A hinge closes its door with two nested leaf springs. This is the inner one, which backs up the outer leaf.

Datum: the centre of the outer leaf's loop.
- The outer leaf's inner face, which this piece must follow: a 10.2 mm straight upper limb, a 3.0 mm radius through 228°, 1 mm straight, a reverse curve of 3.7 mm radius through 78°, 1 mm straight, 3.0 mm radius through 34°, and a 0.8 mm toe.
- A 2.4 mm rivet passes through the loop and holds it from behind.
- The arm round both leaves is 12 mm wide inside.
- Fitted, the limbs are bent 12.5° from free with the door open. They relax by 7° as it shuts.
- It should add at least 50 N open and 20 N shut.
- 80,000 cycles, indoors; 500,000 pieces a year.

Since the shape is set by the outer leaf, thickness and width are what remain to choose. Force grows with the cube of thickness, while stress for a given bend grows only in proportion to it.

Hard spring steel strip, 0.6 mm thick and 11.4 mm wide, should add about 60 N with the door open and 24 N shut. The width leaves 0.3 mm a side in the arm. I estimate about 1,100 MPa at the greatest bend, which leaves only a modest margin over 80,000 cycles, so the life is to be tested.

The loop's inside radius is 2.4 mm, which is the outer leaf's 3.0 mm less this strip. The 2.4 mm rivet passes through with room to bear on the back of the loop. The hump and the knee follow the outer leaf, so the two press on each other along the lower limb.

It is bent on an automatic strip former and stress relieved, with the limbs left 12.5° wider open than they sit. The finish is blackened.

The part in FreeCAD (millimetres):

```python
"""Inner leaf."""

import math
import FreeCAD as App
import Part
from FreeCAD import Vector


def polar(length, angle):
    return Vector(length * math.cos(math.radians(angle)), length * math.sin(math.radians(angle)), 0)


def bearing(way):
    return math.degrees(math.atan2(way.y, way.x))


def corner_angle(a, b, opposite):
    """The angle between a triangle's sides a and b."""
    return math.degrees(math.acos((a * a + b * b - opposite ** 2) / (2 * a * b)))


SHEET = 1.0
RIVET_D = 2.4
SPRING_RIVET = Vector(48.1, -3.3, 0)
INNER_RIVET = Vector(55.5, -8.9, 0)
WEB_SLOPE = 2.4
WEB_REAR_Z = -0.2
CAM_R = 5
LEAF_T, INNER_LEAF_T, LEAF_R, LEAF_W = 0.7, 0.6, 3, 11.4
LEAF_UPPER = 10.2  # as long as the outer leaf's upper limb
LEAF_FLAT, KNEE_TURN, TOE_L, KNEE_ANGLE = 1, 34, 0.8, 66
LEAF_TURN = 14  # in their own frame, x runs from the loop's centre out between the limbs
LEAF_OUT = LEAF_R + LEAF_T
LEAF_AT = SPRING_RIVET + Vector(LEAF_R - INNER_LEAF_T - RIVET_D / 2, 0, 0)
TO_KNEE = INNER_RIVET + polar(CAM_R + LEAF_OUT, KNEE_ANGLE) - LEAF_AT
TO_HUMP = Vector(LEAF_FLAT, LEAF_OUT + LEAF_R, 0)
SWERVE = bearing(TO_HUMP) - corner_angle(TO_HUMP.Length, TO_KNEE.Length, TO_HUMP.Length)
TO_WEB = (Vector(0, WEB_REAR_Z, 0) - LEAF_AT).dot(polar(1, WEB_SLOPE + 90)) - SHEET
LOWER_RISE = bearing(TO_KNEE) + SWERVE - LEAF_TURN
UPPER_RISE = WEB_SLOPE + math.degrees(math.asin((TO_WEB - LEAF_OUT) / LEAF_UPPER)) - LEAF_TURN


def leaf_moves(radius, thickness):
    """From the upper limb's tip round the loop, over the hump and round the knee to the toe."""
    hump = LEAF_R + LEAF_OUT - radius - thickness
    return [LEAF_UPPER, (radius, 180 + LOWER_RISE - UPPER_RISE), LEAF_FLAT, (hump, -2 * SWERVE), LEAF_FLAT, (radius, KNEE_TURN), TOE_L]


def follow(points, moves):
    """Draw one side of the strip; points holds the middle and the end of each move after the start."""
    edges = []
    for i, move in enumerate(moves):
        start, middle, end = points[2 * i:2 * i + 3]
        curve = Part.Arc(start, middle, end) if isinstance(move, tuple) else Part.LineSegment(start, end)
        edges.append(curve.toShape())
    return edges


def strip(start, heading, thickness, *moves):
    """The side view of bent strip along its middle: a move is a length, or (inside radius, degrees to the left)."""
    at = start
    stations = [(at, heading)]
    for move in moves:
        for _ in range(2):  # half a move at a time
            if isinstance(move, tuple):
                bend, turn = move[0] + thickness / 2, move[1]
                side = math.copysign(90, turn)
                centre = at + polar(bend, heading + side)
                heading += turn / 2
                at = centre - polar(bend, heading + side)
            else:
                at = at + polar(move / 2, heading)
            stations.append((at, heading))

    left = [p + polar(thickness / 2, angle + 90) for p, angle in stations]
    right = [p + polar(thickness / 2, angle - 90) for p, angle in reversed(stations)]
    left = [Vector(p.x, 0, p.y) for p in left]
    right = [Vector(p.x, 0, p.y) for p in right]

    edges = follow(left, moves)
    edges.append(Part.LineSegment(left[-1], right[0]).toShape())
    edges += follow(right, moves[::-1])
    edges.append(Part.LineSegment(right[-1], left[0]).toShape())
    return Part.Face(Part.Wire(edges))


radius = LEAF_R - INNER_LEAF_T
thickness = INNER_LEAF_T

tip = polar(radius + thickness / 2, UPPER_RISE + 90) + polar(LEAF_UPPER, UPPER_RISE)
side_view = strip(tip, UPPER_RISE + 180, thickness, *leaf_moves(radius, thickness))
spring = side_view.translated(Vector(0, -LEAF_W / 2, 0)).extrude(Vector(0, LEAF_W, 0))

result = spring
Part.show(result)
```
